In a hollow joint drive, the slow output's angle has to be read at the far end, behind the motor. This part carries it there through the rotor. All positions are measured from the output's face, back into the drive.

- Output hub: bore 16, 6 deep, then 13. The part turns with it and enters from this side.
- Shaft seal for a 12 mm shaft, at 26 to 29. It sits in the rotor, which spins round the part at up to 8,000 rpm.
- Rotor bore 13, from 29 to 69.
- Code disc: bore 11.5 H7, hub from 69.5 to 72.2, pushed on from the back. Its axial place matters, for it is read across a gap of about 1 mm.
- Board and cap behind it have 14 mm holes; the cap ends at 85.
- In some drives a 10 mm nylon liner with a cable goes through.
- Load: seal drag only. Grease in front of the seal, dry behind.
- Ten a year.

The part is a long thin sleeve with three fitted diameters on one axis, so I turn it from 6061 bar in two chuckings. The bore is 10 mm for the liner, which leaves a 1 mm wall under the seal.

At the front, a 15.94 mm head, 4 mm long, is glued into the hub's 16 mm bore and stops on its step at 6 mm. At work, seal drag is all it must hold, so it needs no screw or key. Pressing on the code disc pushes the head forward, off that step, so an anvil in the hub's bore backs the tube's front end meanwhile.

From there the tube is 12 mm, with 0.5 mm of air to the spinning rotor all round. The seal rubs on it at π × 0.012 × 133 = 5 m/s, too fast for bare aluminium, so the tube is hard anodised.

At 69.5 mm it steps down to 11.55 mm. The step places the code disc, and the 0.05 mm of interference holds it. The thinner end also starts more easily through the seal's lip when the tube is pushed in. But the step that follows it, 0.225 mm high, keeps a sharp edge, for the disc needs its whole face, and that edge can cut the lip. A cone low enough to leave the disc a face would still leave the lip a corner to climb. So a thin plastic sleeve with a tapered tip, 12.4 mm outside, covers the end and the step while the tube goes through the seal; it passes the rotor's 13 mm bore and is drawn off at the back before the disc goes on. Sleeve and anvil are the fitter's tools, not part of the tube; a comment in the model calls for both. The tube ends flush with the cap, at 85 mm.

The model, in build123d:

```python
"""Waist encoder tube."""

from typing import NamedTuple
from build123d import *

GLUE = 0.06
DISC_PRESS = 0.05
LEAD_IN = 0.3


class Gear(NamedTuple):
    """A flat strain-wave set on its crossed-roller output bearing."""

    size: int
    ring: float  # outside of bearing and circular spline
    circle: float  # of the twelve screws through both
    screw: float
    head: float  # where their heads bear
    nose: float  # the output's pilot
    out_circle: float
    out_screw: float
    out_count: int
    bearing: float  # length of the bearing
    cup: float  # length of the flexspline
    spline: float  # width of the teeth
    pitch: float  # pitch diameter
    flex_circle: float
    flex_bore: float  # centres the flexspline on the output
    wave_bore: float  # centres the wave generator on its shaft
    wave_circle: float  # of its four M3

    @property
    def back(self):
        return self.bearing + self.cup

    @property
    def flange(self):
        """Diameter, front and back of the shaft's flange that carries the wave generator."""
        return self.wave_circle + 9, self.back - 0.5 - WAVE_FLANGE, self.back - 0.5


G20 = Gear(20, 70, 62, 3, 5.4, 46, 34, 4, 6, 14, 14, 6, 51, 24, 16, 20, 26)
G25 = Gear(25, 85, 75, 3, 9, 54, 40, 5, 8, 16, 17, 7, 64, 30, 20, 24, 30)
WAVE_FLANGE = 3
TUBE_HEAD = 6
NOSE_PROUD = 2
OUTPUT_BORE = 16
CODE_HUB = 64.5
DRIVE_END = 80
TUBE_D = 12
TUBE_SEAT = 11.5
TUBE_BORE = 10
MOTOR_SHIFT = G25.back - G20.back  # a waist or hip roll motor stands so much further back, behind its larger reducer


def outline(points, radius=0, plane=Plane.XY):
    with BuildSketch(plane) as sketch:
        Polygon(*(points if turning(points) > 0 else points[::-1]), align=None)
        if radius:
            fillet(sketch.vertices(), radius)
    return sketch.sketch


def turning(points):
    return sum(a[0] * b[1] - a[1] * b[0] for a, b in zip(points, [*points[1:], points[0]]))


def half_section(*corners, edge=LEAD_IN):
    """The section of a turned piece from (diameter, z) corners, with every square outside edge chamfered, except beside a face no wider than 2.2 chamfers."""
    points, broken = [Vector(d / 2, z) for d, z in corners], []
    sense = turning(corners)
    for before, point, after in zip([points[-1], *points], points, [*points[1:], points[0]]):
        a, b = point - before, after - point
        if edge and point.X and abs(a.dot(b)) < 1e-9 and a.cross(b).Z * sense > 0 and min(a.length, b.length) > 2.2 * edge:
            broken += [point - a.normalized() * edge, point + b.normalized() * edge]
        else:
            broken.append(point)
    return outline([(p.X, p.Y) for p in broken], plane=Plane.XZ)


shift = MOTOR_SHIFT

# The shoulder's edge stays sharp, to leave the code disc its face. To fit: a tapered plastic sleeve, 12.4 outside, covers
# end and shoulder on the way through the seal; an anvil backs the front end while the disc is pressed on.
head, seat, shoulder, end = OUTPUT_BORE - GLUE, TUBE_SEAT + DISC_PRESS, CODE_HUB + shift, DRIVE_END + shift
with BuildPart() as tube:
    revolve(half_section((TUBE_BORE, NOSE_PROUD), (head, NOSE_PROUD), (head, TUBE_HEAD), (TUBE_D, TUBE_HEAD), (TUBE_D, shoulder), (seat, shoulder), (seat, end), (TUBE_BORE, end)), Axis.Z)

result = tube.part
```
